- Rests on one side of the nose and carries its share of a 25 g pair of eyeglasses, about 0.12 N.
- It hangs on a 1.0 mm screw, the datum, in a small box. The box's pocket is 2.3 mm high, 1.3 mm wide and rounded about the screw. Its mouth is 1.05 mm from the axis, and the box is 3.2 mm high outside. It is 3.0 mm wide: 1.8 mm before the pocket's middle and 1.2 mm behind it.
- The skin lies about 2.5 mm from the axis. The pad's face looks toward the nose and 22 degrees below level.
- The pad must settle by itself, 10 degrees each way about the screw and 5 degrees across it, without hitting the outside of the box.
- All-day contact with skin and sweat; gold colour, to match the frame.
- 40,000 a year, for left and right.

All-day skin contact calls for a broad, smooth face. The pad is a rounded slot, 14 x 6 mm, or 76 mm². It stands steep, so the nose presses it harder than the 0.12 N that it carries: without friction 0.12 / sin 22° = 0.32 N, or about 4 kPa. It is 0.9 mm thick and domed toward the nose on a 35 mm radius, with its edges rounded to 0.35 mm.

I mould it in 316 stainless and plate it. Silicone would be softer, but it yellows and wouldn't match the frame.

A lug 1.9 mm high and 1.1 mm thick reaches back into the pocket. With the pocket's size this gives 10 degrees of rock before the lug meets the mouth. The cross hole is 1.1 mm on a 1.0 mm screw, and that play allows the 5 degrees across. The back of the pad stays about 0.4 mm off the box at rest, at the nearest corner.

The pad's middle sits 0.9 mm below the screw. The shape is symmetric front to back, so it is turned over for the other side.

The part in CadQuery (millimetres):

```python
"""Nose pad. The origin is on the screw's axis, in the middle of the lug; x points away from the nose, y down."""

import cadquery as cq

PAD_L, PAD_DISH, PAD_STAND, LUG_RISE = 14, 35, 2, 0.9
PAD_W = 6
PAD_T = 0.9
PAD_EDGE = 0.35
LUG_H = 1.9
LUG_T = 1.1
PAD_SCREW = (1, 0.25, 3, 1.6, 0.5)
PLAY = 0.1
PAD_BORE = PAD_SCREW[0] + PLAY
DISH = (PAD_DISH - PAD_STAND, LUG_RISE, 0)


def tab(height, reach):
    """Outline of the lug: round about the pad screw, square toward the pad."""
    return (
        cq.Workplane("XY")
        .moveTo(-reach, -height / 2)
        .lineTo(0, -height / 2)
        .threePointArc((height / 2, 0), (0, height / 2))
        .lineTo(-reach, height / 2)
        .close()
    )


machined = True

lug = tab(LUG_H, PAD_STAND).extrude(LUG_T / 2, both=True)
pad = (
    cq.Workplane("YZ", origin=(0, LUG_RISE, 0))
    .slot2D(PAD_L, PAD_W)
    .extrude(-2 * PAD_STAND)
    .intersect(cq.Workplane("XY", origin=DISH).sphere(PAD_DISH + PAD_T / 2))
    .cut(cq.Workplane("XY", origin=DISH).sphere(PAD_DISH - PAD_T / 2))
    .faces("%SPHERE")
    .edges()
    .fillet(PAD_EDGE)
    .union(lug)
)
if machined:
    pad = pad.cut(cq.Workplane("XY").circle(PAD_BORE / 2).extrude(LUG_T, both=True))

result = pad
```
